- Holds the motor that slews a robot's arm. Datum: the face that the reducer stands on; depths are measured down from it.
- Above, in the same plane: a plinth with six M5 threads on a 107 mm circle. The deck's opening round the housing is 122 mm.
- Reducer: 85 mm outside, 60.4 mm bore, twelve M4 screws on a 76 mm circle.
- Front bearing 17 × 26 × 5 mm, from 1 above to 4 below; it takes thrust both ways.
- Stator 70 mm, its stack from 13 to 23 deep, windings from 8 to 30.5. Air gap 0.6 mm.
- Rear bearing plate 83.9 mm, its top 32 deep, with three M3 screws on a 77 mm circle. Brake and drive reach 65 deep.
- A cap with an 83.9 mm spigot, 10 mm long, closes the end.
- Peak torque 120 N m; another bearing takes the arm's tilting moment.
- 60 a year, inside a splash-proof hull.

An air gap of 0.6 mm leaves little room for error between stator and bearings. So the housing is turned from 6061-T6, and the seats of stator, front bearing and bearing plate are bored in one chucking.

The bores widen toward the open end, 26, 70 and 84 mm, so everything goes in from below. The front bearing sits between a shoulder and a snap ring in a 26.8 mm groove, which holds it both ways.

Outside, a 120 mm flange, 8 mm thick, passes the deck's opening. Six screws share the peak torque: 120/(6 × 0.0535) = 374 N each. The body is 90 mm, which leaves 3 mm of wall round the drive. The last 8 mm are 94 mm across, as three M3 set screws for the cap need 5 mm of thread there. A 2 mm high pilot on top centres the reducer.

The part in build123d (millimetres):

```python
"""Turret housing."""

import math
from collections import namedtuple
from functools import cache
from build123d import *

PITCH = {3: 0.5, 4: 0.7, 5: 0.8, 6: 1, 8: 1.25, 10: 1.5, 12: 1.75}
CLEAR = {3: 3.4, 4: 4.5, 5: 5.5, 6: 6.6, 8: 9}
SLIP = 0.04  # play of a pilot or a running fit, taken off the shaft
TIGHT = 0.01  # interference of a bearing's seat, k5 or N7
LEAD = 0.5  # lead-in chamfer
UP = (0, 0, 1)
DOWN = (0, 0, -1)
HANGING = (Align.CENTER, Align.CENTER, Align.MAX)


def polar(radius, angle):
    return radius * math.cos(math.radians(angle)), radius * math.sin(math.radians(angle))


def ring(pcd, count, start=0):
    return [polar(pcd / 2, start + k * 360 / count) for k in range(count)]


def on(points, z, shift=(0, 0)):
    return [(x + shift[0], y + shift[1], z) for x, y in points]


TURRET_FLANGE, TURRET_FLANGE_T, TURRET_SCREWS = 120, 8, ring(107, 6)


class Joint(namedtuple("Joint", "size drum reducer length pcd screw grip flange flange_pcd flange_screw flange_count stator stack winding gap rotor room tail ratio inlet")):
    stack_top = property(lambda j: -8 - j.winding)
    stack_end = property(lambda j: j.stack_top - j.stack)
    plate_z = property(lambda j: j.stack_end - j.winding - 4)
    brake_z = property(lambda j: j.plate_z - PLATE_T)
    end = property(lambda j: j.brake_z - j.tail)
    cable_z = property(lambda j: j.brake_z - 6)
    screws = property(lambda j: ring(j.pcd, 12, 15))
    flange_screws = property(lambda j: ring(j.flange_pcd, j.flange_count, 180 / j.flange_count))
    flange_dowel = property(lambda j: (j.flange_pcd / 2, 0))
    plate_screws = property(lambda j: ring((j.stator + j.room) / 2, 3, 60 + j.inlet))


MEDIUM = Joint(25, 94, 85, 37, 76, 4, 23, 60, 42, 6, 8, 70, 10, 5, 51, 40, 84, 28, 160, 0)
PLATE_T = 7
FRONT_BEARING = (-4, 1)
FRONT_GROOVE = (26.8, 1.3)
CAP_SCREW_AT = 3.4
CAP_SCREWS = (60, 180, 300)


def facing(point, way):
    return Location(Plane(origin=point, z_dir=way))


def drill(points, way, d, depth):
    """Holes that start at the points, on a face that looks along way."""
    with Locations(*[facing(p, way) for p in points]):
        Cylinder(d / 2, depth, align=HANGING, mode=Mode.SUBTRACT)


def bevel(points, way, d, size):
    with Locations(*[facing(p, way) for p in points]):
        Cone(d / 2, d / 2 + size, size, align=HANGING, mode=Mode.SUBTRACT)


def seat(points, way, d, depth):
    """Bores with a lead-in."""
    drill(points, way, d, depth)
    bevel(points, way, d, LEAD)


def tap(points, way, m, depth):
    """Blind threads, drilled two pitches deeper."""
    drill(points, way, m, depth)
    drill(points, way, round(m - PITCH[m] + 0.01, 1), depth + 2 * PITCH[m])


def turned(*profile, mode=Mode.ADD):
    """Revolves a closed profile of (diameter, z) about z; a third number chamfers that corner."""
    spots, points = [Vector(p[0] / 2, p[1]) for p in profile], []
    for k, (spot, given) in enumerate(zip(spots, profile)):
        beside = spots[k - 1], spots[(k + 1) % len(spots)]
        points += [spot + (other - spot).normalized() * given[2] for other in beside] if len(given) > 2 else [spot]
    with BuildSketch(Plane.XZ) as section:
        Polygon(*[(p.X, p.Y) for p in points], align=None)
    revolve(section.sketch.faces(), Axis.Z, mode=mode)


def sleeve(outside, bore, z0, z1, mode=Mode.ADD):
    turned((bore, z0), (outside, z0), (outside, z1), (bore, z1), mode=mode)


FRONT_GROOVE_Z = (FRONT_BEARING[0] - FRONT_GROOVE[1], FRONT_BEARING[0])


def motor_room(j):
    """Seats for the front bearing, the stator and the bearing plate; the reducer's pilot and threads."""
    turned((0, 0), (j.flange + 0.4 - SLIP, 0), (j.flange + 0.4 - SLIP, 2, LEAD), (0, 2))
    drill([(0, 0, 2)], UP, 23, 4)
    drill([(0, 0, j.end)], DOWN, j.stator - 3, -7 - j.end)
    seat([(0, 0, -7)], DOWN, 26 - TIGHT, FRONT_BEARING[1] + 7)  # bearing 6803
    sleeve(FRONT_GROOVE[0], 23, *FRONT_GROOVE_Z, Mode.SUBTRACT)
    seat([(0, 0, j.end)], DOWN, j.room, j.plate_z - j.end)
    seat([(0, 0, j.plate_z)], DOWN, j.stator + 0.05, j.stack_top - j.plate_z)
    tap(on(j.screws, 0), UP, j.screw, 2 * j.screw + 0.5)
    tap(on(j.plate_screws, j.plate_z), DOWN, 3, 6)


def cap_screws(drum, z):
    """Where the set screws that hold a cap enter a drum, and the way that each looks."""
    return [((*polar(drum / 2, angle), z), (*polar(1, angle), 0)) for angle in CAP_SCREWS]


def cap_threads(j, z):
    for point, way in cap_screws(j.drum, z):
        drill([point], way, 3, (j.drum - j.room) / 2 + 1)


@cache
def make_turret_housing():
    j = MEDIUM
    with BuildPart() as housing:
        turned((0, j.end), (j.drum, j.end, LEAD), (j.drum, j.end + 8), (j.drum - 4, j.end + 12), (j.drum - 4, -TURRET_FLANGE_T), (TURRET_FLANGE, -TURRET_FLANGE_T, LEAD), (TURRET_FLANGE, 0, LEAD), (0, 0))
        motor_room(j)
        cap_threads(j, j.end + CAP_SCREW_AT)
        drill(on(TURRET_SCREWS, 0), UP, CLEAR[5], TURRET_FLANGE_T)
    return housing.part


result = make_turret_housing()
```
